When a gripper's jaw jams, its pinion pushes the steel rack sideways out of mesh with 1,715 N, and this block must back the rack opposite the pinion while the rack slides past. Measured from the pinion's axis, the rack's flat back runs at 32 mm and the side of a fixed guide rail at 42.5 mm; the block hangs from a flat face with two M4 threads 16 mm apart, 37.4 mm out from the axis, the rack's back spans from 1 to 24 mm below that face, and moving plates 26 mm below it stop 16 mm either side of that axis. Carriages on the rail stop 18.3 mm either side of the pinion's axis. Sand gets in and grease is not allowed; ten are needed a year.

A steel rack rubbing without grease calls for a bearing metal, so the block is phosphor bronze, milled to a simple outline.

Its width settles the fit. At 10.2 mm it leans on the rail's side and leaves 0.3 mm to the rack, so it touches only when the teeth push the rack away. The rail then takes the thrust, not the two M4 screws.

The length is 30 mm, which leaves 3.3 mm to a carriage at each end. The height of 20 mm covers 19 mm of the rack's back, and the pressure is about 1,715 / (28 × 19) = 3.2 MPa. It also keeps the screw heads 2 mm above the level of the moving plates, which stop 1 mm short of the block's ends. Chamfers of 1 mm on the upright corners keep sharp edges off the sliding rack.

The model, in CadQuery:

```python
"""Rack guide. Backs the rack opposite the pinion, and leans on the rail.

The origin is the middle of its underside, 37.4 out from the pinion's axis and 20 below the face that it hangs from; x runs along the rack.
"""

import cadquery as cq

CLEARANCE = {4: 4.5, 5: 5.5, 6: 6.6, 8: 9, 10: 11, 16: 17}
LEAD_IN = 0.5
RAIL_Y = 50
RAIL_W = 15
MODULE = 2
TEETH = 20
PITCH_R = MODULE * TEETH / 2
RACK_W = 14
RACK_TIP = PITCH_R - MODULE
RACK_GUIDE_L, RACK_GUIDE_H, RACK_GUIDE_HOLES, RACK_PLAY = 30, 20, 16, 0.3
RACK_GUIDE_W = RAIL_Y - RAIL_W / 2 - RACK_TIP - RACK_W - RACK_PLAY

guide = (
    cq.Workplane("XY")
    .box(RACK_GUIDE_L, RACK_GUIDE_W, RACK_GUIDE_H, centered=(True, True, False))
    .edges("|Z")
    .chamfer(2 * LEAD_IN)
    .faces(">Z")
    .workplane(origin=(0, 0, RACK_GUIDE_H))
    .rarray(RACK_GUIDE_HOLES, 1, 2, 1)
    .hole(CLEARANCE[4])
)

result = guide
```
